This is the turning body of a robot arm's first joint. It holds bearing, gear and motor on a vertical axis z and carries the shoulder joint on a sideways neck along x; the axes cross at zero.

- Bearing ring: 120 mm, z = -65 to -50, eight M5 screws on a 105 mm circle, reaching 10.4 mm beyond. A 4 mm seal of the same diameter starts at z = -70.
- Gear ring and motor flange: 110 mm, z = -26 to -6, twelve M5 screws on a 100 mm circle, eight reaching 10 mm beyond the gear ring and four 17.5 mm. Between bearing and gear turns a cup, 81 mm across.
- Motor and circuit board above, up to 116 mm across.
- Cap: meets the rim on a plane through z = 54 that rises 15° toward the neck.
- Shoulder spigot: 116 mm, 16 mm long, from x = 107 in to x = 91, with a 4 mm clocking pin on the -y side and eight radial M5 threads 8 mm in.
- Nylon band: 1.4 mm thick, round the barrel's lower end up to z = -65. On the -y side a lobe rises to z = -30, held by an M3 screw at z = -45.

The neck bears 260 N m in work, about 600 when the track runs into its end stop. 200 a year.

Two crossing hollow cylinders in one piece suit a sand casting round a single core. I use A356 and machine only the three mouths, the seats inside and the band's seat round the barrel's lower end.

The barrel is 142 mm outside. That leaves 11 mm round the 120 mm bearing bore and a 5 mm cast wall round the motor. Only toward the neck, whose hollow reaches down to z = -55, is the wall beside the bore's top 5 mm thinner, at 4 mm. Between bearing and gear stands a ring 24 mm long with an 88 mm bore, clear of the turning cup. It backs both, and takes the bearing's threads from one side and the gear's from the other, at different angles so that they miss each other.

The neck is 127 mm across with a 116.06 mm socket, 16 mm deep, and a keyway for the pin. Its 5.5 mm wall takes eight countersunk M5 screws. At 600 N m the plain ring sees about 10 MPa, so casting sets the wall, not strength.

The 4 mm blend under the neck runs down to z = -67.5, 2.5 mm past the nylon band's upper edge, and left whole it would keep the band from seating. A blend that ends above that edge would have a radius under 1.5 mm, too sharp for a sand mould. So I cast the 4 mm and turn the barrel's lower end to 141.9 mm, in the same holding as the bearing bore; where the cast skin lies deeper, it may stay. The cut ends at z = -64.5, 0.5 mm above the band's edge and 1 mm below the neck, and the band laps the barrel by its full 5 mm. It leaves a step of 1.4 mm at most in the blend. Even if the step's corner tripled the neck's 10 MPa, 30 would be well under the 80 or so at which untreated A356 yields.

The model, in FreeCAD:

```python
"""Base housing."""

import FreeCAD as App
import Part
from FreeCAD import Vector
from math import cos, radians, sin

O = Vector(0, 0, 0)
X = Vector(1, 0, 0)
Z = Vector(0, 0, 1)
PITCH = {3: 0.5, 5: 0.8}
CLEAR = {5: 5.5}
SUNK = 0.3  # countersunk heads lie this far under a round face
LEAD_IN = 0.5
SLIP = 0.02

SEAL_W = 4
CAST_WALL = 5
SOCKET_LEDGE = 3
SOCKET_PLAY = 0.06
PIN_D = 4
KEYWAY_DEEP = 2.6
KEYWAY_CORNER = 1.5
BRAKE_PROUD = 13
SEAM_TILT = 15
LOBE_SCREW = -45
BAND_LAP = 5
BAND_SEAT_OVER, BAND_SEAT_SKIM = 0.5, 0.1  # the band's seat runs so far past its edge, and is so much under the barrel's diameter

# axes 1 to 3: size 32 gear set
face, spigot_d, radial_at, radial_count, m = 70, 116, 8, 8, 5
bearing_d, bearing_w, outer_pcd, bearing_screw = 120, 15, 105, 20
spline_d, spline_w, spline_pcd, cup_l, web_bore = 110, 14, 100, 24, 88
gear_m, spline_screw, tie_bolt = 5, 30, 90
stack, overhang, ball_w, flange_t = 23, 5.5, 7, 6
shield_t, brake_h = 10, 15

# the heights at which the bought parts stack up
z_bearing = -face + SEAL_W + 1
z_web = z_bearing + bearing_w
z_spline = z_web + cup_l
z_motor = z_spline + spline_w
z_flange = z_motor + flange_t
z_pilot = z_flange - 2
z_ball = z_motor + 3
z_wall = z_ball + ball_w
z_stack = z_wall + 1 + overhang
z_shield = z_stack + stack + overhang + 1.5
z_brake = z_shield + shield_t
z_reader = z_brake + brake_h
z_back = z_reader - BRAKE_PROUD
angles = [360 * (k + 0.5) / radial_count for k in range(radial_count)]

barrel_r, neck_r, neck = 71, 63.5, 107
socket_d, socket, blend, seam, lobe = spigot_d, 16, 4, 54, 270

NECK = App.Placement(O, App.Rotation(Vector(1, 1, 1), 120))  # x along y, normal +x
NECK_KEY = 180


def offset(plane, d):
    return plane * App.Placement(Vector(0, 0, d), App.Rotation())


def polar(r, angle, z=0):
    return Vector(r * cos(radians(angle)), r * sin(radians(angle)), z)


def bolt_circle(d, count, z, start=0):
    return [polar(d / 2, start + 360 * k / count, z) for k in range(count)]


def turned(corners):
    """A half section (r, z) revolved about z."""
    points = [Vector(r, 0, z) for r, z in corners]
    return Part.Face(Part.makePolygon(points + points[:1])).revolve(O, Z, 360)


def ring(d, bore, low, high):
    piece = Part.makeCylinder(d / 2, high - low, Vector(0, 0, low))
    if bore:
        piece = piece.cut(Part.makeCylinder(bore / 2, high - low, Vector(0, 0, low)))
    return piece


def drill(hole, spots, along):
    """Copies of a hole, with their mouths at the spots."""
    turn = App.Rotation(Z, along * -1)
    return [hole.transformed(App.Placement(spot, turn).toMatrix()) for spot in spots]


def radial(hole, plane, r, angles):
    """Holes that point at the plane's axis from radius r."""
    holes = []
    for a in angles:
        along = plane.Base - plane.multVec(polar(1, a))
        holes += drill(hole, [plane.multVec(polar(r, a))], along)
    return holes


def tapped(d, depth):
    r, core, floor = d / 2, (d - PITCH[d]) / 2, -depth - 2 * PITCH[d]
    return turned([(0, 0), (r, 0), (r, -depth), (core, -depth), (core, floor), (0, floor)])


def sunk_hole(m, wall):
    r, sunk, depth = CLEAR[m] / 2, (2.24 * m + 2 * SUNK) / 2, wall + 1
    return turned([(0, 0), (sunk, 0), (r, r - sunk), (r, -depth), (0, -depth)])


def keyway(d, angle):
    """The slot for a spigot's clocking pin, below z = 0."""
    length, width, depth = 2 * KEYWAY_DEEP, PIN_D + SLIP, radial_at + PIN_D / 2 + 1
    slot = Part.makeBox(length, width, depth, Vector(d / 2 - length / 2, -width / 2, -depth))
    upright = [e for e in slot.Edges if e.BoundBox.ZLength > depth / 2]
    return slot.makeFillet(KEYWAY_CORNER, upright).rotated(O, Z, angle)


def socket_bore(d, depth, key_angle):
    """The room for a hub or tube, below z = 0."""
    r = (d + SOCKET_PLAY) / 2
    room = turned([(0, -depth), (r, -depth), (r, -LEAD_IN), (r + LEAD_IN, 0), (0, 0)])
    return room.fuse(keyway(d, key_angle)).removeSplitter()


def housing_skin():
    """Barrel and neck with their blend."""
    barrel = ring(2 * barrel_r, 0, -face, seam + barrel_r / 2).rotated(O, Z, 180)
    skin = barrel.fuse(Part.makeCylinder(neck_r, neck, O, X)).removeSplitter()
    return skin.makeFillet(blend, [e for e in skin.Edges if isinstance(e.Curve, Part.BSplineCurve)])


def housing_room():
    """The hollow: bearing bore, web, gear seat, motor room and neck."""
    top = seam + barrel_r / 2
    room = Part.makeCylinder(socket_d / 2 - SOCKET_LEDGE, neck, O, X)
    room = room.cut(ring(min(bearing_d + 8, 2 * barrel_r - 1), 0, -face, z_pilot).rotated(O, Z, 180))
    bores = turned([
        (0, -face), (bearing_d / 2, -face), (bearing_d / 2, z_web), (web_bore / 2, z_web),
        (web_bore / 2, z_spline), (spline_d / 2, z_spline), (spline_d / 2, z_pilot),
        (barrel_r - CAST_WALL, z_pilot), (barrel_r - CAST_WALL, top), (0, top)])
    return room.fuse(bores.rotated(O, Z, 180)).removeSplitter()


def housing_holes():
    gear_screws = bolt_circle(spline_pcd, 4, z_spline, 15) + bolt_circle(spline_pcd, 4, z_spline, 75)
    return [
        *drill(tapped(m, bearing_screw - bearing_w + m + 2.5), bolt_circle(outer_pcd, 8, z_web, 22.5), Z),
        *drill(tapped(gear_m, spline_screw - spline_w - flange_t + 1.5), gear_screws, Z * -1),
        *drill(tapped(gear_m, tie_bolt - z_back + z_spline + 1.5), bolt_circle(spline_pcd, 4, z_spline, 45), Z * -1),
        *radial(sunk_hole(m, neck_r - socket_d / 2), offset(NECK, neck - radial_at), neck_r, angles),
        *radial(tapped(3, 5), App.Placement(Vector(0, 0, LOBE_SCREW), App.Rotation()), barrel_r, [lobe])]


casting = housing_skin()

# the band's seat, turned through the foot of the neck's blend
seat = ring(2 * (barrel_r + blend), 2 * barrel_r - BAND_SEAT_SKIM, -face - 1, BAND_LAP + BAND_SEAT_OVER - face)
casting = casting.cut(seat.rotated(O, Z, 180))

above_seam = Part.makeBox(400, 400, 200, Vector(-200, -200, 0))
above_seam.Placement = App.Placement(Vector(0, 0, seam), App.Rotation(Vector(0, 1, 0), -SEAM_TILT))
casting = casting.cut(above_seam)

casting = casting.cut(housing_room())
casting = casting.cut(socket_bore(socket_d, socket, NECK_KEY).transformed(offset(NECK, neck).toMatrix()))
casting = casting.cut(Part.makeCone(bearing_d / 2 + LEAD_IN, bearing_d / 2 - LEAD_IN, 2 * LEAD_IN, Vector(0, 0, -face)))
casting = casting.cut(housing_holes())

result = casting.removeSplitter()
Part.show(result)
```
